- The visible face of a shallow cupboard drawer, set flush into a frame opening 433 mm wide and 90 mm high. The frame is 19 mm thick; gaps should be even and at most 3 mm.
- All positions are from the centre of the face.
- A drawer box with a 16 mm thick wall stands behind. The wall has 6 mm holes 150 mm either side, for 4.2 x 32 mm screws with 1 mm washers, and 12 mm holes 38 mm either side, which clear the heads of the pull's screws.
- A bought pull goes on the face. It has two bosses, 7 mm wide and 6 mm long, 38 mm either side, tapped M4 for screws from behind.
- A 25 kg child may hang on it: 245 N.
- Timber moves about 1.5% across the grain through the year.
- 240 a year.

A separate front lets the fitter set the gaps after the drawer is hung, because the 4.2 mm screws can shift in the box's 6 mm holes. I cut it from 19 mm oak with the grain along its length, 429 x 86 mm, for 2 mm all round. The height swells 86 x 1.5% = 1.3 mm, or 0.65 mm an edge.

The fixing screws reach 32 - 1 - 16 = 15 mm into the front, so the 3 mm pilots are 15 mm deep and leave 4 mm of face unbroken. Between them they carry 245 N, about 2 MPa on the wood round each screw.

For the pull, two holes 7.5 mm wide and 7 mm deep sink the bosses, so that its plate lies flat. A 4.5 mm hole runs on through for each M4 screw. A jig places all the holes. The four front edges are rounded to 1.5 mm.

The model, in CadQuery:

```python
"""Drawer front. The origin is the middle of the board, 9.5 mm behind the centre of the face, which looks toward -Y."""

import cadquery as cq

BOARD = 19
ROOM = 1
EASE = 1.5
LARGE_PILOT = (3, 15)
LARGE_HOLE = 4.5
WIDTH = 1040
STILE = 62
RAIL = 50
DRAWER_OPENING = 90
JAMB_X = WIDTH / 2 - STILE
OPENING_W = JAMB_X - RAIL / 2
GAP = 2
DOOR_W = OPENING_W - 2 * GAP
FRONT_SCREW_X = (-150, 150)
PULL_SCREW_AT = (-38, 38)
BOSS_D = 7
BOSS_L = 6
BOSS_HOLE = BOSS_D + 0.5, BOSS_L + ROOM

pull = [(x, 0) for x in PULL_SCREW_AT]
front = (
    cq.Workplane("XY")
    .box(DOOR_W, BOARD, DRAWER_OPENING - 2 * GAP)
    .faces("<Y")
    .edges()
    .fillet(EASE)
    .faces("<Y")
    .workplane(origin=(0, 0, 0))
    .pushPoints(pull)
    .cboreHole(LARGE_HOLE, *BOSS_HOLE)
    .faces(">Y")
    .workplane(origin=(0, 0, 0))
    .pushPoints([(x, 0) for x in FRONT_SCREW_X])
    .hole(*LARGE_PILOT)
)

result = front
```
